A welded drain box for rinse water needs an end wall that also carries the machine's water inlet block on its outside. Floor, top, rear wall and inner wall are 6.35 mm polypropylene sheets with housings 1.5 mm deep for this wall, and stand 165.3 mm apart in height and 127.3 mm from rear to inner wall. From the rear wall's inner face and the floor, a 6.35 mm weir lies at 56.65 to 63 mm and slides in from above, a 6.35 mm thick screen ledge with its top at 53.65 mm runs from the rear wall to the weir, the 30 mm thick inlet block lies outside at 81.65 to 111.65 mm and 79.65 to 107.65 mm above the floor, and over the first 59.65 mm a loose lid replaces the top; the box holds at most its own height of water, 1.6 kPa, and 300 ends a year must go together without a welding jig.

No jig means that the sheets have to place each other, so this wall is mostly a matter of grooves. I rout it from 6.35 mm polypropylene, which welds to its neighbours. At 130.3 by 168.3 mm it enters each neighbour's housing by 1.5 mm.

Inside are two grooves 6.55 mm wide, 0.1 mm free on each side of a 6.35 mm sheet. The weir's runs the full height, since the weir is slid in from above. The ledge's starts at the rear edge and ends in the weir's groove. Outside, a 30.2 mm groove over the full height places the inlet block from front to rear. It doesn't set the block's height: the 28 mm high block can slide 140.3 mm up and down in it. I therefore scribe a short line beside this groove, 0.5 mm wide and 0.3 mm deep, with its upper edge 81.15 mm above the wall's lower edge. The block's underside is set to that edge for welding.

Every groove runs out at an edge or into another groove. The round cutter therefore leaves no rounded end where a square sheet has to sit.

All grooves are 1.5 mm deep. Those inside and outside don't overlap, so at least 4.85 mm of wall remains, against only 1.6 kPa of water.

The part in OpenSCAD (millimetres):

```openscad
// Box end, lying on its outside (z = 0). x runs from the rear wall, whose inner face is at x = -59.65, to the inner wall; y runs up, and the floor's top is at y = 6.35.

$fn = 96;

REBATE = 1.5;
DADO_PLAY = 0.1;
BOX_Y = [-66, 74];
BOX_H = 178;
BOX_T = 6.35;
LID_T = BOX_T - REBATE;
BOX_RIM = BOX_H - LID_T;
INLET_L = 30;
INLET_Y = 52;
INLET_FOOT = 86;  // the inlet block's underside
WEIR_Y = -3;
SCREEN_Z = 60;
PROBE_AT = [-36, 26];
PROBE_BOSS_D = 30;
EPS = 0.01;

function about(size, middle = 0) = [middle - size / 2, middle + size / 2];
function dado(start, t = BOX_T) = [start - DADO_PLAY, start + t + DADO_PLAY];
function grown(span, by = REBATE) = [span[0] - by, span[1] + by];

module block(xs, ys, zs) {
    translate([xs[0], ys[0], zs[0]])
        cube([xs[1] - xs[0], ys[1] - ys[0], zs[1] - zs[0]]);
}

module holes(d, points, z0, z1) {
    for (p = points)
        translate([p[0], p[1], z0 - EPS])
            cylinder(d = d, h = z1 - z0 + 2 * EPS);
}

// Rebates and dadoes in the face of a sheet at z; each strip [xs, ys] ends past an edge or in another strip.
module house(z, strips) {
    for (s = strips)
        block(s[0], s[1], about(2 * REBATE, z));
}

BOX_IN_Y = grown(BOX_Y, -BOX_T);
WALL_FOOT = BOX_T - REBATE;
WALL = [WALL_FOOT, BOX_RIM];
WEIR_DADOES = [
    [dado(WEIR_Y), grown(WALL, EPS)],
    [[BOX_Y[0], WEIR_Y + BOX_T / 2], dado(SCREEN_Z - BOX_T)]
];  // for weir and ledge
INLET_DADOES = [[dado(INLET_Y - INLET_L, INLET_L), grown(WALL, EPS)]];
probe = false;

difference() {
    block(grown(BOX_IN_Y), WALL, [0, BOX_T]);
    if (probe) {
        house(0, WEIR_DADOES);
        holes(PROBE_BOSS_D + 0.1, [PROBE_AT], 0, BOX_T);
    } else {
        house(0, INLET_DADOES);
        block([INLET_Y, INLET_Y + 10], [INLET_FOOT - 0.5, INLET_FOOT], [-EPS, 0.3]);  // scribed line: the inlet block's underside is set to its upper edge
        house(BOX_T, WEIR_DADOES);
    }
}
```
